On a printer carriage, three wheels on one side must be adjusted at assembly to press against their post, taking up as much as 0.4 mm of error either way. This part carries one such wheel: the wheel has a ball bearing with an 8 mm bore, 7 mm wide, whose inner ring is 12.5 mm across, and the bearing's middle must lie 9 mm from the flat bar behind it. The wheel is 12 mm wide about that middle, which leaves 3 mm between it and the bar. An M5 screw with a 9.5 mm head passes through from the wheel's side into a thread in the bar, and must clamp the inner ring. The wheel load is about 80 N across the axis and 30 N along it, and 900 are needed a year.

Turning a stud whose bore is off centre moves the wheel without any slot or extra screw. The bore is 0.5 mm off, which gives 0.5 mm either way and covers the 0.4 mm asked.

The 7.99 mm journal slips into the bearing. It is 6.7 mm long, within 0.1 mm, so that the screw clamps the ring and not the stud. A standard bearing's ring may be 0.12 mm narrow: a 6.9 mm journal would then stand 0.02 mm proud and leave the ring loose, while this one stays at least 0.08 mm below the ring's face. The head is centred on the bore and not on the ring, so alone it would lap the ring by 1.25 mm on one side but by only 0.25 mm on the other, where the ring's edge is rounded by 0.3 mm or more. I therefore put an M5 washer, 10 mm across and 1 mm thick, under the head: it laps the ring by 0.5 mm there and stays inside the 12.5 mm on the far side. With it, a screw 20 mm long goes 6.5 mm into the bar. A 12 mm collar, 5.5 mm long, sets the bearing's middle at 9 mm and stays inside the inner ring's 12.5 mm. Two flats, 10 mm apart, let a thin spanner, 2.5 mm at most, hold the setting while the screw is tightened; the last 1 mm of collar stays round as a full seat for the ring.

With a 5.2 mm bore the journal's thinnest wall is 0.9 mm, and 0.5 mm at the tip of its lead-in, which carries no load, so I use 303 stainless: it is strong enough, turns cleanly and needs no plating on the fit. The bore is drilled in a jig after turning.

The part in CadQuery (millimetres):

```python
"""Eccentric stud. Turned by its flats, it preloads the carriage's wheels"""

import cadquery as cq

LEAD_IN = 0.4
BEARING_W = 7
JOURNAL, COLLAR_D, COLLAR_L, STUD_BORE, ECCENTRIC, ECCENTRIC_FLATS, NIP = 7.99, 12, 5.5, 5.2, 0.5, 10, 0.3  # nip: the journal ends short of even a narrow ring

flat_y = (ECCENTRIC_FLATS + COLLAR_D) / 2
flats = (
    cq.Workplane("XY")
    .pushPoints([(0, -flat_y), (0, flat_y)])
    .rect(COLLAR_D, COLLAR_D)
    .extrude(COLLAR_L - 1)
)

stud = (
    cq.Workplane("XY")
    .circle(COLLAR_D / 2)
    .extrude(COLLAR_L)
    .faces(">Z")
    .workplane()
    .circle(JOURNAL / 2)
    .extrude(BEARING_W - NIP)
    .faces(">Z")
    .chamfer(LEAD_IN)
    .cut(flats)
    .faces(">Z")
    .workplane(origin=(ECCENTRIC, 0, 0))
    .hole(STUD_BORE)  # the screw takes a 10 mm washer, which laps the ring all round
)

result = stud
```
